Design the piece that clamps a stack of thin flow discs inside the inlet port of a gas flow controller. It must also carry the inlet screen and come out through the port for cleaning.

Depths are from the port face. The port is threaded 9/16-18 UNF to 19.8 mm, then bored 12.9 mm to 22 mm. The first disc lies at 22.4 mm, 11.9 mm in diameter, with its flow slots inside a 10.0 mm circle. Leave the first 12.7 mm of thread free for the tube fitting. The screen is a rimmed disc, 10.0 mm by 0.8 mm thick.

A 2 mm sensor tap enters the side of the bore at 17.55 mm depth. It must receive screened gas at the pressure just ahead of the discs. Full flow is 5 SLPM of air; line pressure is 69 bar on all sides. 3,000 a year.

From the discs at 22.4 mm to the free thread at 12.7 mm leaves a length of 9.7 mm. I turn it from 316L bar, since it sits in the gas.

The outer 5.4 mm carries the port thread. The rest is a plain 11.8 mm nose that presses only on the disc rims. A 10.2 mm cup, 3.5 mm deep, lets gas spread over all the slots before it enters them.

The nose stands 0.55 mm clear of the 12.9 mm bore. A 1.5 mm cross hole through the cup wall fills that gap, and the gap reaches the edge of the sensor tap. The tap therefore reads screened gas just ahead of the discs.

A broached 6 mm hexagon is both the gas passage and the key for fitting and, once the screen is out, for removal. The screen presses into a 9.9 mm seat, 0.1 mm under its size and 0.9 mm deep, so it lies below the end face.

The part in CadQuery (millimetres):

```python
"""Retainer. Its nose clamps the discs' rims; the cross hole feeds the upstream sensor tap.

z = 0 is the nose's face on the first disc, 22.4 deep in the port; z runs outward, toward the port face.
"""

import math

import cadquery as cq

PORT = 14.29
MAIN_BORE = 10.2
RETAINER_L, RETAINER_HEAD, RETAINER_NOSE, RETAINER_KEY = 9.7, 5.4, 11.8, 6
RETAINER_CUP, RETAINER_LEAD, BLEED_D, BLEED_Z = 3.5, 0.8, 1.5, 2.4
SCREEN_SEAT = 9.9
SCREEN_DEEP = 0.9


def section(*points):
    """Half section of a round piece, from (diameter, z) points."""
    return cq.Workplane("XZ").polyline([(d / 2, z) for d, z in points]).close()


neck, lead = RETAINER_L - RETAINER_HEAD, RETAINER_LEAD
key = cq.Workplane("XY").polygon(6, RETAINER_KEY / math.cos(math.pi / 6)).extrude(RETAINER_L)
bleed = cq.Workplane("XZ").center(0, BLEED_Z).circle(BLEED_D / 2).extrude(PORT / 2, both=True)

result = (
    section((MAIN_BORE, 0), (RETAINER_NOSE, 0), (RETAINER_NOSE, neck), (PORT - 2 * lead, neck), (PORT, neck + lead),
            (PORT, RETAINER_L), (0, RETAINER_L), (0, RETAINER_CUP), (MAIN_BORE, RETAINER_CUP))
    .revolve(360, (0, 0), (0, 1))
    .cut(key)
    .faces(">Z").workplane(origin=(0, 0, 0))
    .hole(SCREEN_SEAT, SCREEN_DEEP)
    .cut(bleed)
)
```
